Rain must not get in where a plastic dock is screwed to the back of a surveying instrument's cast frame. The dock's rim is a wall 2.2 mm wide within an outline of 128 x 63 mm with 3 mm corners. Measured from the middle of its lower edge, the frame has a window 92 mm wide, from 7 to 58 mm up. Four dock spigots, 5.6 mm across, stand at x = ±52, 17 and 51 mm up, and hold the two faces 1.6 mm apart. The rim is a thin moulding and must not be bowed by the seal. It works at IP65, from -20 to +50 deg C; 2,500 a year.

With the gap fixed at 1.6 mm and a thin plastic rim, the seal has to be soft. A solid rubber sheet would push the long edges away between the screws. Soft closed-cell EPDM foam 2.5 mm thick, which soaks up no water, is squeezed by 0.9 mm, or 36%, which leaves something in hand where the rim bows.

It presses with about 0.1 N per millimetre, so the whole 382 mm outline asks only 38 N of four screws.

The shape is flat with no steps, and a steel-rule die cuts it in one stroke. The foam's edge stays 0.2 mm inside the given outline. The opening follows the frame's window, which leaves 4.8 mm of foam at the top, 6.8 at the bottom and 17.8 at the sides. Four 6 mm holes let the spigots through with 0.2 mm all round.

The part in CadQuery (millimetres):

```python
"""Dock gasket, lying flat: y runs up the dock, and the middle of the given outline's lower edge is at x = 0, y = 71."""

import cadquery as cq

FOAM_T = 2.5


def oblong(u0, u1, v0, v1, radius, inset=0.0):
    """A foam sheet with rounded corners. inset moves all sides inward."""
    return (
        cq.Workplane("XY")
        .center((u0 + u1) / 2, (v0 + v1) / 2)
        .rect(u1 - u0 - 2 * inset, v1 - v0 - 2 * inset)
        .extrude(FOAM_T)
        .edges("|Z")
        .fillet(radius - inset)
    )


DOCK_SCREWS = [(x, z) for z in (88, 122) for x in (-52, 52)]
DOCK_SIDE = (-64, 64, 71, 134, 3)
DOCK_SPIGOT = 5.6
REAR_WINDOW = (-46, 46, 78, 129, 3)
rim = oblong(*DOCK_SIDE, inset=0.2)
window = oblong(*REAR_WINDOW)
hole = DOCK_SPIGOT + 0.4

gasket = (
    rim.cut(window)
    .faces(">Z")
    .workplane(origin=(0, 0, 0))
    .pushPoints(DOCK_SCREWS)
    .hole(hole)
)

result = gasket
```
